A rover's front bumper carries a soft contact strip in a channel. Behind that channel we need a cross member, so that a blow at the middle goes into the two side arms. Build rate is 40 a year.

Take the centre of the channel's back face as datum. The arms are 6061 plates, 7.94 thick, with inner faces 320 mm apart and front ends flush with the datum face. They reach from 23 below to 29 above it. The envelope of a laser scanner begins 36 mm behind, and its beam passes 39 below. Another cross tube begins 22 above.

The strip's cable leaves straight to the rear, 105 left of the middle, in a sleeve of 7.6 diameter that is 28 long.

Design for 2,000 N, pushing rearward at the middle. It is out in all weather.

With 2,000 N at mid-span and ends taken as free to turn, the bending moment is 2,000 × 0.32 / 4 = 160 N·m. A square tube of 25.4 mm with 1.6 mm walls has 1,137 mm³, which gives 141 MPa. 6061-T6 yields at about 240.

The ends are welded to the arms, and there the alloy is softer. If the arms held the tube rigidly, the ends would see half the moment and 70 MPa, so the softened zone is still safe.

Square tube lies flat against the channel, and 25.4 mm leaves about 11 mm to the scanner's envelope. It also stays clear of the tube above and the beam below. The piece is sawn to 320 and needs one 8 mm hole, front to back, for the cable. The 28 mm sleeve comes out just behind it, so the cable doesn't rub on the edge. A 5 mm hole in the middle of the lower wall, straight below the cable, drains the tube; a blow strains the wall little there. Without it, rain that creeps in round the sleeve stands up to 7 mm deep below the cable hole, on bare metal. The tube is welded in with this hole facing down. Powder coat follows welding.

CAD program (build123d, mm):

```python
"""Bumper beam. The origin is the tube's middle, 12.7 behind the datum; x runs to the rover's right, y down, z forward."""

from functools import cache
from build123d import *

CHEEK_Y = 160
TUBE_WALL = 1.6
BEAM_W = 25.4  # a square tube behind the channel takes a blow of 2000 N
EDGE_LEAD_Y = -105
EDGE_LEAD_HOLE = 8
DRAIN_HOLE = 5  # in the lower wall, for rain that creeps in round the cable's sleeve


def pierce(face, spots, d, depth=10):
    """Holes at the spots of a face, reaching depth to both sides of it."""
    if spots:
        with Locations(*[face.location * Pos(*s) for s in spots]):
            Cylinder(d / 2, 2 * depth, mode=Mode.SUBTRACT)


@cache
def make_bumper_beam():
    with BuildPart() as beam:
        Box(2 * CHEEK_Y, BEAM_W, BEAM_W)
        Box(2 * CHEEK_Y, BEAM_W - 2 * TUBE_WALL, BEAM_W - 2 * TUBE_WALL, mode=Mode.SUBTRACT)
        pierce(Plane.XY, [(EDGE_LEAD_Y, 0)], EDGE_LEAD_HOLE, BEAM_W)
        pierce(Plane.XZ.offset(-BEAM_W / 2), [(EDGE_LEAD_Y, 0)], DRAIN_HOLE)
    return beam.part


result = make_bumper_beam()
```
